The plate carries a short roller conveyor on top of a mobile robot. x is across, y along, both from its middle.

- Outline 460 x 730 mm, corners 85 mm; the rim is visible and touched.
- Below: M8 posts at (±120, ±176); M4-tapped bars at (±218.5, ±50), (±218.5, ±220) and (±85, ±353.5); a motor bracket with M5 nuts at (116, ±15).
- Above: guide walls with M6 nuts at x = ±184, y = ±100 and ±300, and a roller comb with 5.5 mm holes at x = 156, y = ±88 and ±264.
- Two endless belts, 4.7 mm wide, pass through: at x = 146 between y = -1 and 46, at x = 158 between -46 and 1. Fingers must not.
- Two 3 mm leads rise into each wall at (±184, 0), through a grommet 14 mm across that stands 1.5 mm out of the wall's underside.
- Load: 245 N on each wall, plus a 300 N sideways knock 80 mm up.
- 200 a year.

The walls stand 64 mm outside the posts, so the plate works as a short cantilever. The tote gives 245 × 64 mm = 15.7 N m and the knock 300 × 80 mm = 24 N m. Spread over the tote's 400 mm, 6 mm plate sees about 17 MPa, far below what 6061-T6 bears. The thickness also gives the comb's M5 screws thread in the plate itself.

Each belt gets a slot 56 x 8 mm. That clears both its strands by at least 3 mm at the ends, lets the endless belt through pressed flat, and keeps fingers out.

The outline and openings are laser-cut. A router rounds the upper rim to 4 mm and breaks the lower edge. The twelve edge screws are countersunk flush. Each wall's two leads share an 18 mm hole, which also clears their grommet. The finish is powder coat, with the threads masked.

CAD program (CadQuery, mm):

```python
"""Top deck."""

import cadquery as cq

WIDTH, LENGTH, CORNER = 460, 730, 85
EDGE_R = 4  # on the plate's upper rim
SIDE, END = WIDTH / 2, LENGTH / 2
CLEAR = {3: 3.4, 4: 4.5, 5: 5.5, 6: 6.6, 8: 9}
SUNK_HEAD = 2.24  # ISO 10642, times d
EDGE_BREAK = 0.3  # on the cut edges of sheet and plate that a hand meets
DECK_T = 6
UPPER_POSTS = [(x, y) for y in (-176, 176) for x in (-120, 120)]
SHEET_T = 1.5
RIM_BAR, RIM_BAR_Y, RIM_BAR_SCREWS = (250, 20, 8), 135, 170  # the tapped bars under the plate, bonded inside the robot's sheet housing
WALL_X = 170
WALL_SCREW_X = 14
WALL_SCREW_Y = (-300, -100, 100, 300)
DECK_CABLE_HOLE = 18
ROLLER_PITCH = 88
BELT_X = (146, 158)
MOTOR_X = 134
MOTOR_BRACKET_SCREWS = (-18, 15)
BELT_SLOT = (56, 8)  # passes an endless belt pressed flat, but no finger
COMB_SCREW_X = 156
COMB_SCREW_Y = (-264, -88, 88, 264)


def grid(a, b):
    """The four corners of a hole pattern a by b."""
    return [(x * a / 2, y * b / 2) for y in (-1, 1) for x in (-1, 1)]


def about(centres, places):
    """A pattern repeated about each centre."""
    return [(x + u, y + v) for x, y in centres for u, v in places]


COMB_HOLES = [(COMB_SCREW_X, y) for y in COMB_SCREW_Y]
RIM_BAR_IN = SHEET_T + RIM_BAR[1] / 2
SIDE_BARS, END_BARS = grid(2 * (SIDE - RIM_BAR_IN), 2 * RIM_BAR_Y), [(0, y * (END - RIM_BAR_IN)) for y in (-1, 1)]
RIM_BAR_HOLES = [(-RIM_BAR_SCREWS / 2, 0), (RIM_BAR_SCREWS / 2, 0)]
DECK_EDGE_HOLES = about(SIDE_BARS, [hole[::-1] for hole in RIM_BAR_HOLES]) + about(END_BARS, RIM_BAR_HOLES)
WALL_HOLES = [(x * (WALL_X + WALL_SCREW_X), x * y) for x in (1, -1) for y in WALL_SCREW_Y]
WALL_CABLE_WAYS = [(x * (WALL_X + WALL_SCREW_X), 0) for x in (1, -1)]
MOTOR_BRACKET_HOLES = [(MOTOR_X + MOTOR_BRACKET_SCREWS[0], y * MOTOR_BRACKET_SCREWS[1]) for y in (-1, 1)]

deck = (
    cq.Workplane("XY")
    .box(WIDTH, LENGTH, DECK_T, centered=(True, True, False))
    .edges("|Z")
    .fillet(CORNER)
    .faces(">Z")
    .edges()
    .fillet(EDGE_R)
    .faces("<Z")
    .edges()
    .chamfer(EDGE_BREAK)
)

deck = (
    deck.faces(">Z")
    .workplane(origin=(0, 0, DECK_T))
    .pushPoints(list(zip(BELT_X, (ROLLER_PITCH / 4, -ROLLER_PITCH / 4))))  # the first two belts come up here
    .slot2D(*BELT_SLOT, angle=90)
    .cutThruAll()
)

for places, d in (
    (UPPER_POSTS, CLEAR[8]),
    (WALL_HOLES, CLEAR[6]),
    (MOTOR_BRACKET_HOLES, CLEAR[5]),
    (WALL_CABLE_WAYS, DECK_CABLE_HOLE),
    (COMB_HOLES, 5),
):
    deck = deck.faces(">Z").workplane(origin=(0, 0, DECK_T)).pushPoints(places).hole(d)

result = (
    deck.faces(">Z")
    .workplane(origin=(0, 0, DECK_T))
    .pushPoints(DECK_EDGE_HOLES)
    .cskHole(CLEAR[4], SUNK_HEAD * 4, 90)
)
```
